Air connections in a painting robot's pedestal meet at this part. Sizes are from the midpoint between its two floor pads, x forward, y left.
- Pads: Ø16, at y = ±30, each with an M4 thread.
- On top stands a solenoid valve for the spray gun. Its air inlet is at (−7, −14) and its M3 screws are at (6, −19) and (6, −9).
- A pressure switch, 32 × 22 mm, also stands on top, with M3 screws at (−13, 18) and (11, 18). It takes no air from this part.
- Three 4 mm tubes arrive from behind on M5 push-in fittings, Ø8 with 4 mm of thread: purge supply, purge onward, and valve supply.
- Air is at 5 bar, with 80 l/min of purge. Throttling the purge must not lower the valve's pressure.
- Dry, clean interior; 200 a year.

Two air paths must stay apart while sharing one mounting, so the part is a solid 6061 block with drilled passages. It is milled from bar; a casting would need the same drilling, and bar has no pores to leak.

The block is 32 × 74 × 20 mm: as deep as the switch, and long enough to take both floor screws. A Ø5 gallery, drilled 41 mm deep from the left end and closed by an M6 plug, joins the two purge ports. It stops about 7 mm short of the valve's port, which has its own Ø3 riser to the valve inlet. The gun's air therefore never passes the purge throttle.

All three M5 ports are in the rear face, 12 mm apart, so the Ø8 fittings clear each other by 4 mm. The M3 threads are blind and miss the gallery. Two Ø4.5 holes take the floor screws.

The part in FreeCAD (millimetres):

```python
"""Manifold. The midpoint between the two floor pads, at their tops, lies at (45, 0, 16) here."""

import math
import FreeCAD as App
import Part
from FreeCAD import Vector

PITCH = {3: 0.5}
CLEARANCE = {4: 4.5}
DRILL_POINT = 140


def grid(us, vs):
    return [(u, v) for u in us for v in vs]


def lathe(points):
    """The body of revolution about z through (diameter, z)."""
    spots = [Vector(0, d / 2, z) for d, z in points]
    profile = Part.Face(Part.makePolygon(spots + spots[:1]))
    return profile.revolve(Vector(0, 0, 0), Vector(0, 0, 1), 360)


def holes(points, out, d, depth, tap=()):
    """Drilled holes. out: the way out of the metal; tap: (size, depth)."""
    wide, deep = tap or (d, 0)
    steps = [(wide, 0.5)]
    steps += [(wide, -deep), (d, -deep)] if deep else []
    tip = d / 2 / math.tan(math.radians(DRILL_POINT / 2))
    hole = lathe([(0, 0.5), *steps, (d, -depth), (0, -depth - tip)])
    turn = App.Rotation(Vector(0, 0, 1), out)
    return [hole.transformed(App.Placement(p, turn).toMatrix()) for p in points]


def tapped(points, size, length, grip):
    """The threads, in a top face that lies grip under the heads."""
    pitch = PITCH[size]
    deep = round(length - grip + 1.6 * pitch, 1)
    return holes(points, Vector(0, 0, 1), size - pitch, round(deep + 1.6 * pitch, 1), (size, deep))


SHELF = 16  # the pads on the floor
MANIFOLD_THICK = 20
MANIFOLD_TOP = SHELF + MANIFOLD_THICK
MANIFOLD_SCREWS = [Vector(x, y, MANIFOLD_TOP) for x, y in grid([45], (-30, 30))]
MANIFOLD_REAR, GALLERY_Z = 28, 25
VALVE_AT, SWITCH_AT, GALLERY_X = (44, -14), (45, 11), 38
MANIFOLD_PORTS = [Vector(MANIFOLD_REAR, y, GALLERY_Z) for y in (-2, 10, VALVE_AT[1])]
VALVE_SCREWS = [Vector(x, y, MANIFOLD_TOP) for x, y in grid([51], (VALVE_AT[1] - 5, VALVE_AT[1] + 5))]
SWITCH_SCREWS = [Vector(x, y, MANIFOLD_TOP) for x, y in grid((32, 56), [SWITCH_AT[1] + 7])]
MANIFOLD_CUTS = [
    *holes(MANIFOLD_SCREWS, Vector(0, 0, 1), CLEARANCE[4], MANIFOLD_THICK + 0.3),
    *tapped(VALVE_SCREWS, 3, 16, 11),
    *tapped(SWITCH_SCREWS, 3, 8, 3),
    *holes([Vector(GALLERY_X, VALVE_AT[1], MANIFOLD_TOP)], Vector(0, 0, 1), 3, 12),
    *holes([Vector(GALLERY_X, 37, GALLERY_Z)], Vector(0, 1, 0), 5, 41, (6, 8)),
    *holes(MANIFOLD_PORTS, Vector(-1, 0, 0), 4.2, 11, (5, 6.5)),
]

part = Part.makeBox(32, 74, MANIFOLD_THICK, Vector(MANIFOLD_REAR, -37, SHELF))
part = part.makeFillet(3, [e for e in part.Edges if e.BoundBox.ZLength > MANIFOLD_THICK / 2])
for cut in MANIFOLD_CUTS:
    part = part.cut(cut)

result = part
Part.show(result)
```
